A round sheet-steel cover, 440 mm inside, 2 mm thick and 236 mm high, stands on a flat iron deck and hides a robot's cables. It needs three feet inside its lower edge, 120 degrees apart, that hold it to M6 threads in the deck. The threads lie at radius 207 mm from the cover's centre. The screws have 10 mm heads on serrated washers 11 mm across. The cover is rolled and welded, so it is never perfectly round. It weighs about 5 kg, and people will lean on it: reckon with 300 N sideways at its top edge. It works in dusty indoor air and is painted after welding. The shop makes 400 covers a year. That makes 1,200 feet a year.

A push of 300 N at 236 mm gives 71 N m, which lifts the worst foot with about 230 N. The screw stands 13 mm from the sheet, so a foot 24 mm wide and 5 mm thick sees some 30 MPa at the weld. That is easy for S235, which also welds well to the cover.

Each foot is a flat laser-cut tab. Its outer end is cut to a radius of 220 mm, so that it lies against the inside of the cover without a gap to fill. The inner end reaches 10 mm past the screw, and its corners are rounded.

The hole is 7.6 mm, not the usual 6.6 for M6. The extra play lets all three screws start in a cover that is slightly out of round, and the 11 mm washer still covers the hole.

The model, in FreeCAD:

```python
"""Drum lug: one foot of the cover. Origin on the deck, in the middle of the screw hole; x points away from the cover's centre."""

import math

import FreeCAD as App
import Part
from FreeCAD import Vector

CLEAR = {3: 3.4, 4: 4.5, 5: 5.5, 6: 6.6, 8: 9, 10: 11, 12: 13.5, 20: 22}
DRUM_R = 222
DRUM_T = 2
LUG_T = 5
LUG_W = 24
LUG_R = 207

x0 = -10
y = LUG_W / 2
r = 4
k = r * (1 - math.sqrt(0.5))

# the outer end follows the inside of the drum
inner_r = DRUM_R - DRUM_T
x1 = math.sqrt(inner_r**2 - y**2) - LUG_R

profile = Part.Wire([
    Part.LineSegment(Vector(x0 + r, -y, 0), Vector(x1, -y, 0)).toShape(),
    Part.Arc(Vector(x1, -y, 0), Vector(inner_r - LUG_R, 0, 0), Vector(x1, y, 0)).toShape(),
    Part.LineSegment(Vector(x1, y, 0), Vector(x0 + r, y, 0)).toShape(),
    Part.Arc(Vector(x0 + r, y, 0), Vector(x0 + k, y - k, 0), Vector(x0, y - r, 0)).toShape(),
    Part.LineSegment(Vector(x0, y - r, 0), Vector(x0, -y + r, 0)).toShape(),
    Part.Arc(Vector(x0, -y + r, 0), Vector(x0 + k, -y + k, 0), Vector(x0 + r, -y, 0)).toShape(),
])
lug = Part.Face(profile).extrude(Vector(0, 0, LUG_T))
lug = lug.cut(Part.makeCylinder(CLEAR[6] / 2 + 0.5, LUG_T + 2, Vector(0, 0, -1)))

result = lug
Part.show(result)
```
